A gearmotor turns a robot's fork through a toothed belt. Its 8 mm mounting plate swings about one screw to tension the belt, and two more screws then lock it. The plate needs a firm seat on the carriage's cross beam, which is a steel hollow section, 50 x 50 x 4, with its corners rounded by 8 mm.

Requirements, measured from the pivot screw:
- Seat height: 35 mm above the beam's top face.
- M8 screws, 20 long: the pivot, and two at 95 and 120 mm along the beam. All lie 15 mm in front of the beam's rear edge.
- The motor's pulley turns on the pivot's other side. Nothing may reach more than 30 mm that way.
- Belt pull: 0.8 kN, 15 mm above the beam. Seen from above, its line passes 64 mm from the pivot, on the pulley's side.
- The screws are loosened at every re-tensioning.
- 300 pieces a year.

The seat is a spacer with three threads that must survive repeated use. A block of S235, sawn from bar and welded to the beam, gives full thread depth. A bent bracket would need weld nuts for that.

The block is 150 long, 15 beyond the outer screws, which is half of what is allowed toward the pulley. It is 30 wide with the threads in its middle, and its rear face is flush with the beam's. There the beam's corner curves away under the block's last 8 mm, so the rear weld fills that groove; the front and the ends take fillets. The height is 35, as asked.

The screws reach 12 mm below the plate. The threads are 15 deep and end blind: with the drill's run-out the holes go about 21 down and leave 14 mm of solid steel above the beam. The belt pulls only 15 mm above the weld, 0.8 kN x 15 mm = 12 N m, so the block needs no ribs. The pull also twists the block on the beam: its line passes at most 64 + 60 = 124 mm from the block's middle, which makes 0.8 kN x 124 mm = 99 N m. The end welds alone, 150 apart, would take that with 0.66 kN each: 10 N/mm2 on 22 mm of fillet with a 3 mm throat.

The part in build123d (millimetres):

```python
"""Motor pad. z = 0 is the beam's top face, x runs along the beam from its middle, and y runs to the rear from the robot's middle.
The pivot screw is at x = -180, y = 85; the beam's rear edge is at y = 100."""

import math
from build123d import *

UP = (0, 0, 1)
DOWN = (0, 0, -1)
EAST = (1, 0, 0)
BACK = (0, 1, 0)
PITCH = {3: 0.5, 4: 0.7, 5: 0.8, 6: 1, 8: 1.25, 10: 1.5, 12: 1.75}  # ISO metric coarse
FRAME_Z = (200, 250)
SLEW_BELT_Z = 265
SLEW_PAD_X, SLEW_PAD_Y, SLEW_PLATE_T = (-195, -45), (70, 100), 8
SLEW_SCREWS = [(x, 85) for x in (-180, -85, -60)]
STAND = (56, 70, 40)
BELT_RISE = 12


def slope(degrees):
    return math.tan(math.radians(degrees))


SLEW_PLATE_Z = SLEW_BELT_Z - BELT_RISE + STAND[2] - SLEW_PLATE_T


def at(point, way=UP, x=None):
    """A place whose z points along way."""
    x = x or (BACK if abs(way[0]) > 0.9 else Vector(EAST) - Vector(way) * way[0])
    return Plane(point, x, way).location


def block(x, y, z, mode=Mode.ADD):
    with Locations((sum(x) / 2, sum(y) / 2, sum(z) / 2)):
        Box(abs(x[1] - x[0]), abs(y[1] - y[0]), abs(z[1] - z[0]), mode=mode)


def boss(d, spots, way, length, mode=Mode.ADD):
    with Locations(*[at(spot, way) for spot in spots]):
        Cylinder(d / 2, length, align=(Align.CENTER, Align.CENTER, Align.MIN), mode=mode)


def bore(d, spots, way, depth):
    boss(d, spots, way, depth, Mode.SUBTRACT)


def cone(d, spots, way, depth):
    with Locations(*[at(spot, way) for spot in spots]):
        Cone(d / 2, 0, depth, align=(Align.CENTER, Align.CENTER, Align.MIN), mode=Mode.SUBTRACT)


def tap(d, spots, way, depth):
    """Blind thread: its core hole runs three pitches deeper and ends in the drill's point."""
    core, deep = round(d - PITCH[d] + 0.01, 1), depth + 3 * PITCH[d]
    bore(d, spots, way, depth)
    bore(core, spots, way, deep)
    cone(core, [Vector(spot) + Vector(way) * deep for spot in spots], way, core / 2 / slope(59))


def lifted(spots, z):
    return [(*spot, z) for spot in spots]


height = SLEW_PLATE_Z - FRAME_Z[1]
with BuildPart() as part:
    block(SLEW_PAD_X, SLEW_PAD_Y, (0, height))
    tap(8, lifted(SLEW_SCREWS, height), DOWN, 15)

result = part.part
```
